Main link of a handling robot, shoulder to elbow. Datum: shoulder axis y, y = 0 on its gearbox seat; z toward the elbow, x rearward; mm.
- Gearboxes enter from −y. Shoulder: flange 325, pilot 280, 24 M12 on 303. Elbow (z 1,075, y 52): 295, 250, 24 M12 on 273. Both reach 52 past their seats.
- Balancer eye, 94 across, 44 wide, centred at (200, 118, 5), pulls 35 kN. Pin seats 45 and 55; cap face y 192.
- Elbow stop blocks: y 40, radius 192, at 259° and 301° from x toward z. Shoulder buffers strike at y −21, radius 198, 143° and 72°.
- Two 40 conduits pass inside; stands (M6 pairs, 34 apart) at (−80, 100, −34) and (60, 142, 992).
- Moment: 10.8 kN m held, 19 at the drive's peak.
- Dust, splashes. 300 yearly.

The conduits need a hollow link, and 19 kN m needs a closed section, so I make a box beam. At the waist, near z 730, it is about 252 × 214 mm with 17 mm walls. A plain rectangle would have I ≈ 1.3 × 10⁸ mm⁴; the leaning sides, round corners and window leave about 1.1 × 10⁸. The stress is 19 × 10⁶ × 126 / (1.1 × 10⁸) = 22 MPa, so stiffness matters more than strength. Most of the link is deeper, with a mean I of about 1.6 × 10⁸ mm⁴. Under 10.8 kN m the upper end tilts 10.8 × 10⁶ × 1,075 / (170,000 × 1.6 × 10⁸), about 0.4 mrad. Aluminium would more than double that, so I take ductile iron.

A cored sand casting gives the hollow, the hubs and the stop lugs in one piece. Both gearbox pockets open to −y, so their seats are cut in one set-up and the two axes stay parallel. The seats carry 4 mm of stock.

The balancer's eye sits in a slot 52 mm wide, 4 mm clear on each side, and the pin is held on both sides of it. The foot and the upper recess are open, so that the conduits can enter and leave.

The part in build123d (millimetres):

```python
"""Lower arm. Here the shoulder's gearbox seat, the brief's y = 0, lies at y = 62; x and z are the brief's."""

import math
from collections import namedtuple
from functools import cache
from build123d import *

X, Y, Z = Vector(1, 0, 0), Vector(0, 1, 0), Vector(0, 0, 1)
ARM_LENGTH = 1075
RANGES = {"J1": (-175, 175), "J2": (-71, 60), "J3": (-70, 95), "J4": (-200, 200), "J5": (-120, 120), "J6": (-210, 210)}  # degrees that the robot's joints turn; J2 is the shoulder, J3 the elbow, and the others lie outside this part
OVERRUN = 3  # degrees from the end of a range to its buffer; J4 and J6 have none, the controller alone ends their ranges
STOCK, BLEND = 4, 4  # machining stock on castings, and the radius of their blends
PITCH = {3: 0.5, 4: 0.7, 5: 0.8, 6: 1, 8: 1.25, 10: 1.5, 12: 1.75, 16: 2}
Cycloid = namedtuple("Cycloid", "carrier flange pilot circle")
J2_GEAR, J3_GEAR = Cycloid(carrier=250, flange=325, pilot=280, circle=303), Cycloid(carrier=222, flange=295, pilot=250, circle=273)
J2_FACE, J3_FACE = 2, 54
CASE_SCREWS = 24
SKIRT = 28
FLANGE_BACK = 60
PILOT_END = 74
POCKET_END = 117
HUB_END = 133
HUB_PORT = 100
STOP_SIZE = (64, 34, 30)
STOP_SPOTS = [(-19, 0), (3, 0)]
BUFFER_HIGH = 10
STOP_LUG = 36
J2_STOP_R = 198
J2_LUGS = (143, 72)
J3_STOP_R, J3_STOP_SEAT, J3_LUGS = 192, 102, (168, 57)
ARM_ROWS = [(-110, -140, 330, 102, 268, 0), (-40, -174, 310, 102, 273, 0), (30, -198, 252, 102, 279, 0), (95, -214, 180, 102, 288, 0), (165, -228, 108, 102, 300, 0),
            (230, -237, 69, 102, 308, 0), (330, -241, 53, 102, 318, 6), (430, -234, 53, 103, 325, 8), (580, -205, 59, 108, 328, 8), (730, -172, 80, 112, 326, 8),
            (830, -160, 117, 110, 319, 8), (920, -159, 149, 105, 305, 8), (1020, -162, 165, 104, 277, 8), (1110, -164, 166, 104, 250, 8), (1245, -164, 166, 104, 214, 8)]
ARM_WALL, ARM_CORNER, ARM_LEAN, ARM_HEAD_R, ARM_HUB_R = 17, 26, 8, 159, 174
ARM_HEM = [(172, -36), (130, -4), (70, 32), (-10, 48), (-130, 48), (-175, 54), (-215, 80)]  # lower edge of the outer wall
ARM_RECESS = [(0, 132), (92, 92), (128, 0), (108, -90), (52, -170), (-18, -200), (-84, -160), (-122, -80), (-132, 0), (-92, 94)]  # from J3
ARM_WINDOWS, ARM_WINDOW_D = [(-80, 372), (-33, 720)], 102
ARM_PADS = [(x, 332, z) for x, z in ((-74, 165), (-35, 805))]
ROD_PIN, ROD_LUG_R, ROD_SLOT = Vector(200, 0, 5), 50, 52
BALANCER_Y = 180
PIVOT_D = 45
ROD_PIN_CAP, ROD_PIN_CIRCLE, ROD_PIN_SEAT, ROD_PIN_FACE, ROD_PIN_FLOOR = 80, 67, 55, 254, 141
STAND_WIDE = 60
STAND_SCREW = (70, 17)
Seat = namedtuple("Seat", "at up size high")  # a milled face or recess: middle of its floor, the way it opens, diameter or (length, width, corner), height cleared
Hole = namedtuple("Hole", "at way d deep kind thread sunk", defaults=("plain", None, 0))  # kind: plain, flat (bottomed) or reamed; thread: size, pitch, depth; sunk: a countersink's diameter


def cos(degrees):
    return math.cos(math.radians(degrees))


def sin(degrees):
    return math.sin(math.radians(degrees))


def plane(at, up):
    """A plane at a point, with its x along the robot's x where it can be."""
    return Plane(at, x_dir=Y if abs(up.X) > 0.9 else X - up * up.X, z_dir=up)


def side(y=0):
    """The robot seen from -y: a sketch's u and v are x and z."""
    return Plane((0, y, 0), x_dir=X, z_dir=-Y)


def ring(on, d, angles, z=0):
    """Points of a hole circle on a plane: a count, or a list of angles."""
    angles = [360 * (k + 0.5) / angles for k in range(angles)] if isinstance(angles, int) else angles
    return [on.from_local_coords((d / 2 * cos(a), d / 2 * sin(a), z)) for a in angles]


def tapped(points, way, m, deep, pitch=None):
    pitch = pitch or PITCH[m]
    return [Hole(p, way, round(m - pitch + 0.001, 1), deep + 2 * pitch, "plain", (m, pitch, deep)) for p in points]


def rod(at, way, d, long):
    return Solid.make_cylinder(d / 2, long, plane(at, way))


def slab(x, y, z):
    return Solid.make_box(x[1] - x[0], y[1] - y[0], z[1] - z[0], Plane((x[0], y[0], z[0])))


def outline(points):
    """A closed outline through (u, v), with a corner rounded where a radius follows; a list among the points is a smooth run."""
    runs = []
    for k, p in enumerate(points):
        if isinstance(p, (list, Edge)):
            runs.append(Edge.make_spline([Vector(*q) for q in p]) if isinstance(p, list) else p)
        elif len(p) == 3:
            here = Vector(*p[:2])
            end = lambda q, last: q @ last if isinstance(q, Edge) else Vector(*(q[-last] if isinstance(q, list) else q)[:2])
            a, b = ((q - here).normalized() for q in (end(points[k - 1], 1), end(points[(k + 1) % len(points)], 0)))
            half = math.radians(a.get_angle(b)) / 2
            back = p[2] / math.tan(half)
            runs.append(Edge.make_three_point_arc(here + a * back, here + (a + b).normalized() * (p[2] / math.sin(half) - p[2]), here + b * back))
        else:
            runs.append(Vector(*p))
    ends = [(r, r) if isinstance(r, Vector) else (r @ 0, r @ 1) for r in runs]
    edges = []
    for k, run in enumerate(runs):
        edges += [] if isinstance(run, Vector) else [run]
        if (ends[k][1] - (start := ends[(k + 1) % len(runs)][0])).length > 1e-5:
            edges.append(Edge.make_line(ends[k][1], start))
    return Face(Wire(edges))


def oblong(long, wide, corner, at=(0, 0)):
    return outline([(at[0] + sx * long / 2, at[1] + sy * wide / 2, corner) for sx, sy in ((1, 1), (-1, 1), (-1, -1), (1, -1))])


def prism(face, on, high):
    return Solid.extrude(on * face, on.z_dir * high)


def across(face, y0, y1):
    """An outline in x and z, from y0 to y1."""
    return prism(face, side(y1), y1 - y0)


def turned(points, on=Plane.XY):
    """A profile of (radius, height) turned about a plane's z."""
    return Solid.revolve(Plane(on.origin, x_dir=on.x_dir, z_dir=-on.y_dir) * outline(points), 360, Axis(on.origin, on.z_dir))


def seat_room(seat):
    return prism(oblong(*seat.size), plane(seat.at, seat.up), seat.high) if isinstance(seat.size, tuple) else rod(seat.at, seat.up, seat.size, seat.high)


def hole_room(hole):
    """A hole with its thread at the major diameter; it starts 0.5 outside the face."""
    steps = [(hole.thread[0] / 2, -0.5), (hole.thread[0] / 2, hole.thread[2]), (hole.d / 2, hole.thread[2])] if hole.thread else [(hole.d / 2, -0.5)]
    if hole.sunk:
        steps = [(hole.sunk / 2 + 0.5, -0.5), (hole.d / 2, (hole.sunk - hole.d) / 2)]
    point = 0 if hole.kind == "flat" else hole.d / 2 * math.tan(math.radians(31))
    return turned([(0, -0.5), *steps, (hole.d / 2, hole.deep), (0, hole.deep + point)], plane(hole.at, hole.way))


def machine(seats=(), holes=()):
    """Cuts seats and holes from the part that is being built."""
    for seat in seats:
        add(seat_room(seat), mode=Mode.SUBTRACT)
    for flat in (True, False):
        if rooms := [hole_room(h) for h in holes if (h.kind == "flat") == flat]:
            add(rooms, mode=Mode.SUBTRACT)


def even(rows, count):
    """Rows at even steps, on curves that pass through the given ones and never overshoot them."""
    steps = [b[0] - a[0] for a, b in zip(rows, rows[1:])]
    rates = [[(v - u) / h for u, v in zip(a, b)] for a, b, h in zip(rows, rows[1:], steps)]
    slopes = [rates[0], *([2 * p * q / (p + q) if p * q > 0 else 0 for p, q in zip(a, b)] for a, b in zip(rates, rates[1:])), rates[-1]]
    out = []
    for i in range(count):
        s, k = i * sum(steps) / (count - 1), 0
        while k < len(steps) - 1 and s > steps[k]:
            s, k = s - steps[k], k + 1
        t, h = s / steps[k], steps[k]
        out.append([(1 + 2 * t) * (1 - t) ** 2 * a + t * (1 - t) ** 2 * h * p + t * t * (3 - 2 * t) * b + t * t * (t - 1) * h * q for a, b, p, q in zip(rows[k], rows[k + 1], slopes[k], slopes[k + 1])])
    return out


def inset(rows, wall):
    """The rows of the room inside a wall."""
    near = [(rows[max(k - 1, 0)], rows[min(k + 1, len(rows) - 1)]) for k in range(len(rows))]
    return [(r[0], *(r[i] + wall * min(math.hypot(1, (b[i] - a[i]) / (b[0] - a[0])), 1.6) * (1 if i % 2 else -1) for i in range(1, 5)), *r[5:]) for r, (a, b) in zip(rows, near)]


def stop_planes(centre, radius, lugs, joint, y, up):
    """Where the two stop blocks of a joint stand: x points at the lug that comes, z away from the seat."""
    gap = math.degrees((STOP_SIZE[0] / 2 + BUFFER_HIGH + STOP_LUG / 2) / radius) + OVERRUN
    angles = (lugs[0] - RANGES[joint][0] + gap, lugs[1] - RANGES[joint][1] - gap)
    return [Plane(centre + Vector(radius * cos(a), y, radius * sin(a)), x_dir=Vector(sin(a), 0, -cos(a)) * s, z_dir=up) for a, s in zip(angles, (1, -1))]


def spots(on, points, z=0):
    return [on.from_local_coords((u, v, z)) for u, v in points]


J2_ON = plane(Y * J2_FACE, Y)
J3_STOPS = stop_planes(Z * ARM_LENGTH, J3_STOP_R, J3_LUGS, "J3", J3_STOP_SEAT, -Y)
STAND_SPOTS = [(STAND_SCREW[0], s * STAND_SCREW[1]) for s in (1, -1)]
ARM_STANDS = [Plane((-10, 162, -34), x_dir=-X, z_dir=(0, cos(14), sin(14))), Plane((-10, 204, 992), x_dir=X, z_dir=(0, cos(14), -sin(14)))]


def arm_hub(on, gear):
    """The pocket in the lower arm that holds a reducer's case: the room that is cast, its seats and its holes."""
    at, wide, narrow = on.from_local_coords, gear.flange / 2 + 3, gear.pilot / 2 - STOCK
    room = turned([(0, 0), (wide, 0), (wide, FLANGE_BACK - STOCK), (narrow, FLANGE_BACK - STOCK), (narrow, POCKET_END, 4), (0, POCKET_END)], on)
    seats = [Seat(at((0, 0, FLANGE_BACK)), -Y, gear.flange + 2, STOCK + 1), Seat(at((0, 0, PILOT_END + 1)), -Y, gear.pilot, PILOT_END - FLANGE_BACK + 2)]
    return room, seats, tapped(ring(on, gear.circle, CASE_SCREWS, FLANGE_BACK), Y, 12, 25), ring(on, 2 * HUB_PORT, (180, 100) if gear is J3_GEAR else (60, 100), HUB_END)


def ports(points, way, deep):
    """Grease ports M10 x 1, for DIN 906 taper plugs, which seal in the thread."""
    return [Hole(p, way, 9, deep + 2, "plain", (10, 1, 11)) for p in points]


def stop_lug(radius, angle, y0, y1, root):
    return prism(outline([(root, -STOP_LUG / 2), (radius + 16, -STOP_LUG / 2, 5), (radius + 16, STOP_LUG / 2, 5), (root, STOP_LUG / 2)]), Plane(Y * y1, x_dir=(cos(angle), 0, sin(angle)), z_dir=-Y), y1 - y0)


def stand_pad(on, deep):
    return prism(oblong(38, STAND_WIDE + 6, 6, (STAND_SCREW[0], 0)), on, -deep)


ARM_HEAD_ON = plane(Z * ARM_LENGTH + Y * J3_FACE, Y)
ARM_HUBS = [arm_hub(J2_ON, J2_GEAR), arm_hub(ARM_HEAD_ON, J3_GEAR)]
ARM_PORTS = [p for hub in ARM_HUBS for p in hub[3]]
ROD_PIN_ON = plane(ROD_PIN + Y * ROD_PIN_FACE, Y)
ARM_SEATS = [*[s for hub in ARM_HUBS for s in hub[1]], Seat(ROD_PIN_ON.origin, Y, ROD_PIN_CAP + 6, 40), Seat(ROD_PIN + Y * (BALANCER_Y + ROD_SLOT / 2 - 1), Y, ROD_PIN_SEAT, 52), Seat(ROD_PIN + Y * ROD_PIN_FLOOR, Y, PIVOT_D, 14)]
ARM_HOLES = ([h for hub in ARM_HUBS for h in hub[2]] + ports(ARM_PORTS, -Y, HUB_END - POCKET_END) + tapped(ring(ROD_PIN_ON, ROD_PIN_CIRCLE, range(0, 360, 45)), -Y, 5, 12)
             + tapped([Vector(x + dx, y, z) for x, y, z in ARM_PADS for dx in (-40, 0, 40)], -Y, 10, 15)
             + [h for on in J3_STOPS for h in tapped(spots(on, STOP_SPOTS), Y, 12, 21)] + [h for on in ARM_STANDS for h in tapped(spots(on, STAND_SPOTS), -on.z_dir, 6, 12)])


def arm_body(wall):
    """The bowed box beam, or the room inside it."""
    corner = ARM_CORNER - wall
    sections = [Plane.XY.offset(z) * outline([(x0 + lean, y0, corner), (x1 - lean, y0, corner), (x1 - ARM_LEAN + lean, y1, corner), (x0 + ARM_LEAN - lean, y1, corner)]).outer_wire()
                for z, x0, x1, y0, y1, lean in even(inset(ARM_ROWS, wall), 26)]
    return Solid.make_loft(sections)


@cache
def arm_casting():
    head, px, pz = ARM_LENGTH, ROD_PIN.X, ROD_PIN.Z
    lug = [(px + ROD_LUG_R * cos(a), pz + ROD_LUG_R * sin(a)) for a in range(55, -111, -15)]
    slot = (BALANCER_Y - ROD_SLOT / 2, BALANCER_Y + ROD_SLOT / 2)
    with BuildPart(mode=Mode.PRIVATE) as hollow:
        add(arm_body(ARM_WALL) & slab((-400, 400), (0, 400), (-100, head - 70)))
        add([rod(ROD_PIN + Y * 90, Y, 2 * ROD_LUG_R + 10, 200)], mode=Mode.SUBTRACT)
    with BuildPart() as arm:
        add(arm_body(0) - hollow.part)
        # the round head, the lug for the balancer rod, and the open foot
        crown = [(ARM_HEAD_R * cos(a), head + ARM_HEAD_R * sin(a)) for a in range(0, 181, 10)]
        add(across(outline([[(168, head - 70)] + crown + [(-165, head - 60)], (-250, head - 60), (-250, head + 250), (250, head + 250), (250, head - 70)]), 50, 400), mode=Mode.SUBTRACT)
        fillet(arm.edges(Select.NEW), BLEND)
        add(across(outline([(200, 120), lug, (150, -60), (100, -105), (-300, -105), (-300, -200), (450, -200), (450, 120)]), 50, 400), mode=Mode.SUBTRACT)
        add(across(outline([ARM_HEM, (-300, 80), (-300, -200), (178, -200)]), J2_FACE + HUB_END - 6, 400), mode=Mode.SUBTRACT)
        add(across(outline([(px - 62, -80), (px - 62, 40), (px - 92, 132, 12), (330, 132), (330, -80)]), *slot), mode=Mode.SUBTRACT)
        fillet(arm.edges(Select.NEW), BLEND)
        # the hubs on J2 and J3
        add(turned([(0, SKIRT), (ARM_HUB_R, SKIRT, 3), (ARM_HUB_R, 98, 10), (152, HUB_END, 12), (0, HUB_END)], J2_ON))
        add(turned([(0, SKIRT), (ARM_HEAD_R - 1, SKIRT, 2), (ARM_HEAD_R - 1, 56), (146, 100), (142, HUB_END), (0, HUB_END)], ARM_HEAD_ON))
        recess = Face(Wire([Edge.make_spline([Vector(u, head + v) for u, v in ARM_RECESS], periodic=True)]))
        add(across(recess, J3_FACE + HUB_END, 400), mode=Mode.SUBTRACT)
        fillet(arm.edges(Select.NEW), BLEND)
        add([stop_lug(J2_STOP_R, a, J2_FACE + SKIRT + 2, 108, ARM_HUB_R - 8) for a in J2_LUGS])
        add([prism(oblong(STOP_SIZE[0] + 6, STOP_SIZE[1] + 6, 8), on, -30) for on in J3_STOPS])
        add([stand_pad(on, deep) for on, deep in zip(ARM_STANDS, (42, 32))])
        fillet(arm.edges(Select.NEW), BLEND)
        for x, y, z in ARM_PADS:
            add(across(outline([(x - 56, z - 13, 11), (x, z - 24, 90), (x + 56, z - 13, 11), (x + 56, z + 13, 11), (x, z + 24, 90), (x - 56, z + 13, 11)]), y - 38, y))
        add([rod(Vector(x, 80, z), Y, ARM_WINDOW_D, 70) for x, z in ARM_WINDOWS], mode=Mode.SUBTRACT)
        fillet(arm.edges(Select.NEW), BLEND)
        add([hub[0] for hub in ARM_HUBS], mode=Mode.SUBTRACT)
        add(turned([(0, ROD_PIN_FLOOR - STOCK), (PIVOT_D / 2 - STOCK, ROD_PIN_FLOOR - STOCK), (PIVOT_D / 2 - STOCK, ROD_PIN_FACE + STOCK), (ROD_PIN_CAP / 2 - 1, ROD_PIN_FACE + STOCK), (ROD_PIN_CAP / 2 - 1, 300), (0, 300)], plane(ROD_PIN, Y)), mode=Mode.SUBTRACT)
    return arm.part


@cache
def make_lower_arm():
    with BuildPart() as arm:
        add(arm_casting())
        machine(ARM_SEATS, ARM_HOLES)
    return arm.part


result = make_lower_arm()
```
